Close the lower end of an upright rack power strip, so that a 12 mm test finger cannot enter. No cord passes here, and the only load is handling. All sizes in mm from the strip's foot, centre line and front face.
- The rear channel is 51.2 wide inside; its rear wall's inner face lies 42.8 behind the front.
- Two flush M3 screws come through that wall at x ±18, 17 above the foot.
- The front cover is 1 thick and has a slot 16.9 wide and 2.4 high, centred 3.75 above the foot.
- The cap goes into the open cover from behind, before the channel is closed over it.
- Indoor air up to 45 °C; neighbouring sheet is powder coated.
- Quantity: 20,000 a year.

With only handling loads, two screws and a hook are enough. The cap is 1.5 mm galvanised steel, powder coated and made in a progressive die. A tongue 16 mm wide reaches forward through the cover's slot and ends flush with the front face. It has 0.45 mm of play all round, which takes up the coat and the position of the slot. It locates the front edge without side screws.

At the rear one flange, 46 mm wide and 20 mm long, turns up inside the channel. Two extruded collars in it give the M3 screws 2.6 mm of thread, so no loose nuts are needed in a closed housing.

The plate is 50.8 mm wide, which leaves 0.2 mm to each channel side, and its front edge stops 0.4 mm short of the cover. The plate's four corners are cut back to the flange's 46 mm, which leaves openings of about 2.6 by 4 mm there. A 12 mm finger cannot enter any of these gaps.

The model, in FreeCAD:

```python
"""Bottom cap, drawn upside down: z points down the strip, y toward its front.

The outer face, z = 0, lies 3 above the strip's foot; y = 0 lies 22.1 behind its front face.
"""

import FreeCAD as App
import Part
from FreeCAD import Vector

WIDTH = 56
DEPTH = 44
T = 1  # galvanised sheet
CHANNEL_T = 1.2
PLAY = 0.2  # between nested sheets, for the powder coat
CHANNEL_W = WIDTH - 2 * (T + PLAY)
SCREW = 3
COLLAR = 1.1
SIDES = (-1, 1)
CAP_W, CAP_DEEP = CHANNEL_W - 2 * (CHANNEL_T + PLAY), DEPTH - T - CHANNEL_T - 2 * PLAY
CAP_T, CAP_R, CAP_CORNER = 1.5, 1.5, 3.7  # sheet, inside bend radius, length of the corner relief
CAP_FLANGE_W, CAP_FLANGE_L = 46, 20
CAP_SCREW_X, CAP_SCREW_IN = 18, 14
MIDDLE = CHANNEL_T - DEPTH + CAP_DEEP / 2
TONGUE_W = 16


def fillet_at(body, point, radius):
    """Fillet the edge whose middle is at the point."""
    edges = [e for e in body.Edges if e.CenterOfMass.isEqual(point, 1e-5)]
    return body.makeFillet(radius, edges)


def tapped_collars(body, points, inward, t):
    """Add collars inward from the sheet's outer face and bore them for the screws."""
    collars = [Part.makeCylinder((SCREW + t) / 2, t + COLLAR, p, inward) for p in points]
    holes = [Part.makeCylinder(SCREW / 2, t + COLLAR, p, inward) for p in points]
    return body.fuse(collars).removeSplitter().cut(holes)


y = CAP_DEEP / 2
x = CAP_FLANGE_W / 2
profile = Part.makePolygon([
    Vector(-x, -y, -CAP_FLANGE_L),
    Vector(-x, -y, 0),
    Vector(-x, y, 0),
    Vector(-x, y, -CAP_T),
    Vector(-x, -y + CAP_T, -CAP_T),
    Vector(-x, -y + CAP_T, -CAP_FLANGE_L),
    Vector(-x, -y, -CAP_FLANGE_L),
])
cap = Part.Face(profile).extrude(Vector(CAP_FLANGE_W, 0, 0))
cap = fillet_at(cap, Vector(0, -y, 0), CAP_R + CAP_T)
cap = fillet_at(cap, Vector(0, -y + CAP_T, -CAP_T), CAP_R)

fill = Part.makeBox(
    CAP_W, CAP_DEEP - 2 * CAP_CORNER, CAP_T, Vector(-CAP_W / 2, -y + CAP_CORNER, -CAP_T)
)
tongue = Part.makeBox(TONGUE_W, -MIDDLE, CAP_T, Vector(-TONGUE_W / 2, 0, -CAP_T))
cap = cap.fuse([fill, tongue]).removeSplitter()

screws = [Vector(s * CAP_SCREW_X, -y, -CAP_SCREW_IN) for s in SIDES]
cap = tapped_collars(cap, screws, Vector(0, 1, 0), CAP_T)

result = cap
Part.show(result)
```
